Three fans blow across an outdoor air duct. The air of two of them must stay on a heat sink, so a dividing wall is needed above the sink and another below it.

- The duct's back and the box in front of it are 103.5 mm apart. The box is fitted after the wall and must not scrape on it.
- The outermost fin ends 99.4 mm from the sink's centreline, its base at 102 mm. The fins stand 4.7 mm apart; the passage beside the last fin should be no wider than 5 mm.
- Across the unit the sink runs from −167 to 273 mm. The fans' outlets lie at −249.5, the outlet grille at 295.
- M4 studs stand on the duct's back, 114 mm from the sink's centreline, at −200, −55, 95 and 240 mm.
- Wet air; no load but its pressure. 8,000 a year.

With hardly any load, this is a sheet that fills a gap. I use 1.5 mm 5052, blanked and pierced at one stroke, folded once and powder coated against the wet.

The face toward the sink lies 104 mm from its centreline. That clears the base by 2 mm and leaves 4.6 mm beside the last fin, about the same as between fins, so air has no easy way round.

The wall is 101.5 mm deep and stops 2 mm short of the box. A little air leaks there, in exchange for a box that goes on without scraping the paint.

It is 530 mm long, from −245 to 285 mm, so it begins 4.5 mm behind the fans and covers the whole sink. An 18 mm lip with four 4.5 mm holes, 10 mm from the face, turns away from the sink. The nuts therefore stand outside the fins' air. One shape serves above and below, turned round.

CAD program (FreeCAD, mm):

```python
"""Partition, as it stands above the sink.

x runs across the unit from the wall's middle, which lies at 20 mm there; y runs up from the face toward the sink,
104 mm from the sink's centreline; z runs from the duct's back to the box.
"""

import math

import FreeCAD as App
import Part
from FreeCAD import Vector

THIN = 1.5
CLEAR = {3: 3.4, 4: 4.5, 5: 5.5, 6: 6.6, 8: 8.4}  # clearance holes by thread
PARTITION_L = 530
PARTITION_W = 101.5
PARTITION_LIP = 18
PARTITION_HOLES = [(y, 10) for y in (-220, -75, 75, 220)]
STUD_D = 4


def bent(lip, width, t, r):
    """The section of sheet t thick, bent to the inside radius r between lip and width."""
    c = r + t  # the bend's centre, and its outside radius
    k = math.sqrt(0.5)
    outer = Part.Arc(Vector(0, 0, c), Vector(0, c - c * k, c - c * k), Vector(0, c, 0))
    inner = Part.Arc(Vector(0, c, t), Vector(0, c - r * k, c - r * k), Vector(0, t, c))
    edges = [
        outer.toShape(),
        Part.makeLine(Vector(0, c, 0), Vector(0, lip, 0)),
        Part.makeLine(Vector(0, lip, 0), Vector(0, lip, t)),
        Part.makeLine(Vector(0, lip, t), Vector(0, c, t)),
        inner.toShape(),
        Part.makeLine(Vector(0, t, c), Vector(0, t, width)),
        Part.makeLine(Vector(0, t, width), Vector(0, 0, width)),
        Part.makeLine(Vector(0, 0, width), Vector(0, 0, c)),
    ]
    return Part.Face(Part.Wire(edges))


section = bent(PARTITION_LIP, PARTITION_W, THIN, THIN)
section.translate(Vector(-PARTITION_L / 2, 0, 0))
partition = section.extrude(Vector(PARTITION_L, 0, 0))

holes = [Part.makeCylinder(CLEAR[STUD_D] / 2, THIN + 2, Vector(x, y, -1)) for x, y in PARTITION_HOLES]
partition = partition.cut(holes)

result = partition
Part.show(result)
```
